- Lines up a pump head with its gearmotor through a sheet-metal wall, and encloses their coupling.
- Distances run rearward from the head's back, along the drive axis.
- Head: 55 mm register, 3 mm deep. Its mounting plate, 0 to 6 mm, has a 55.5 mm hole.
- Case wall, 30 to 31.5 mm: 56 mm hole. A foam ring, 55 × 64 mm, seals its inside, squeezed to 2 mm.
- Motor bracket, 61.5 to 67.5 mm: 55.5 mm hole.
- Gearbox face at 67.5 mm: boss 49.97 mm across, 7 mm long. Four M5 screws on a 70 mm circle, at 45° to the vertical, end 8 mm in front of the bracket.
- Coupling: 40 mm across, 600 rpm, 6.1 N·m, takes 0.2 mm of offset.
- Leaks from the head must drip out before 27 mm, where the case begins. Openings stay under 2.5 mm.
- Behind the wall, a circle of 96 mm around the axis is free.
- 200 a year.

Screw holes in a sheet wall cannot hold two shafts within 0.2 mm, so this part bypasses the wall. It is a bell turned from 6061-T6 tube.

- **Centring:** its 50 mm bore sits on the gearbox's boss, and its 54.96 mm nose enters the head's register. The two fits allow 0.015 + 0.02 = 0.035 mm of offset. Nose and bore are cut in one chucking, so they run true to each other.
- **Nose:** it passes wall and plate without touching them. The bore leaves 5 mm around the coupling.
- **Flange:** 80 mm across and 10 mm thick, on the bracket's front. Its threads take the motor's screws, so bracket and gearbox are clamped together. The torque puts 6.1 / (4 × 0.035) = 44 N across each.
- **Shoulder:** 64 mm across, 2 mm behind the wall, to squeeze the foam.
- **Weep slot:** 2 mm wide, sawn through the nose's underside 22 to 24 mm behind the head. A leak falls out 3 mm in front of the case.

CAD program (CadQuery, mm):

```python
"""Coupling guard. A bell housing: its bore sits on the gearbox's boss and its nose in the head's back, so both shafts are in line.
z runs forward from the head's back, so the brief's distances are negative here; y points up.
Only FRONT_Y, HEAD_Y and BRACKET_Y are depths, counted rearward from where the case begins."""

from math import sqrt
import cadquery as cq

SHEET = 1.5
FRONT_Y = 3
FOAM_GAP = 2
PLATE_T = 6
STANDOFF_L = 24
POST_L = 30
BRACKET_T = 6
MOTOR_BOSS = 50
MOTOR_PCD = 70
MOTOR_HOLES = [(x * MOTOR_PCD / sqrt(8), y * MOTOR_PCD / sqrt(8)) for x in (-1, 1) for y in (-1, 1)]
REGISTER_D = 55
REGISTER_H = 3
GUARD_D = 64
GUARD_FLANGE = (80, 10)
WEEP_Y = -22
WEEP_Z = -24
WEEP_W = 2
HEAD_Y, BRACKET_Y = FRONT_Y - STANDOFF_L - PLATE_T, FRONT_Y + SHEET + POST_L
WALL_Z, BRACKET_Z = HEAD_Y - FRONT_Y - SHEET, HEAD_Y - BRACKET_Y  # the case wall's inside and the motor bracket's front


def turned(*profile):
    """A solid of revolution about z, through (diameter, z)."""
    points = [(d / 2, z) for d, z in profile]
    return cq.Workplane("XZ").polyline(points).close().revolve(360, (0, 0, 0), (0, 1, 0))


nose, tip, shoulder, back = REGISTER_D - 0.04, REGISTER_H - 0.5, WALL_Z - FOAM_GAP, BRACKET_Z - BRACKET_T + 0.5
flange, neck = GUARD_FLANGE[0], BRACKET_Z + GUARD_FLANGE[1]

guard = turned((MOTOR_BOSS, back), (REGISTER_D, back), (REGISTER_D, BRACKET_Z), (flange, BRACKET_Z), (flange, neck), (GUARD_D, neck),
               (GUARD_D, shoulder), (nose, shoulder), (nose, tip - 0.5), (nose - 1, tip), (MOTOR_BOSS, tip))

holes = cq.Workplane("XY", origin=(0, 0, BRACKET_Z)).pushPoints(MOTOR_HOLES).circle(5 / 2).extrude(neck - BRACKET_Z)
guard = guard.cut(holes)

# a leak drips out here, in front of the case
weep = cq.Workplane("XY", origin=(0, WEEP_Y - 5, WEEP_Z)).box(GUARD_D, 10, WEEP_W, centered=(True, True, False))
guard = guard.cut(weep)

result = guard
```
